Two joints of a bench arm need cushions at both ends of their travel: 12 mm deep in the shoulder and 6 mm deep in the elbow. One design should serve both. An arm takes six, so 2,400 a year.

In each joint a Ø12 steel pin, square to the joint's face, runs along an arc groove at radius 33 mm. The groove is 13 mm wide. Its ends can be milled wider to hold the cushion, on a ledge at the depths above.

From first touch the pin may go 3° further, which is 1.7 mm, before it meets metal. In that way the shoulder must absorb the 2.8 J of arm and load, and the pin may see 3.5 kN. Expect some grease.

Making the pad 6 mm high lets one moulding fill both depths: two stacked in the shoulder, one in the elbow.

The body is a disc of 14.96 mm, because a round 15 mm pocket is a single plunge of a cutter. A hollow of 6 mm radius faces the pin, so the pin presses over nearly its full width instead of on a line. Behind it lie 8 mm of material.

In 1.7 mm that is squeezed by 21%. TPU of 64 Shore D gives about 24 MPa there, so one pad pushes with 12 × 6 × 24 = 1.7 kN, and two with 3.5 kN. They absorb ½ × 3.5 kN × 1.7 mm = 3.0 J against 2.8. A motor's spinning rotor may bring as much again, so this needs a test.

At 2,400 a year a small injection mould pays. The shape is a plain prism, so it comes straight out of one mould half.

The model, in OpenSCAD:

```openscad
// Stop pad. TPU of 64 Shore D, 24 MPa at a fifth of squeeze. In the shoulder two give 3.5 kN and take 3 J in their 1.7 mm; arm and load have 2.8 J at full speed.

$fn = 96;

BOND = 0.02;
STOP_D = 12;
// pads lie on a ledge in each end of the groove, with this much rubber behind the pin
STOP_PAD = [15, 6];
STOP_CUSHION = 8;

d = STOP_PAD[0];
height = STOP_PAD[1];
pin = STOP_CUSHION + (STOP_D - d) / 2;

module pad() {
    linear_extrude(height)
        difference() {
            circle(d / 2 - BOND);
            translate([pin, 0])
                circle(STOP_D / 2);
        }
}

pad();
```
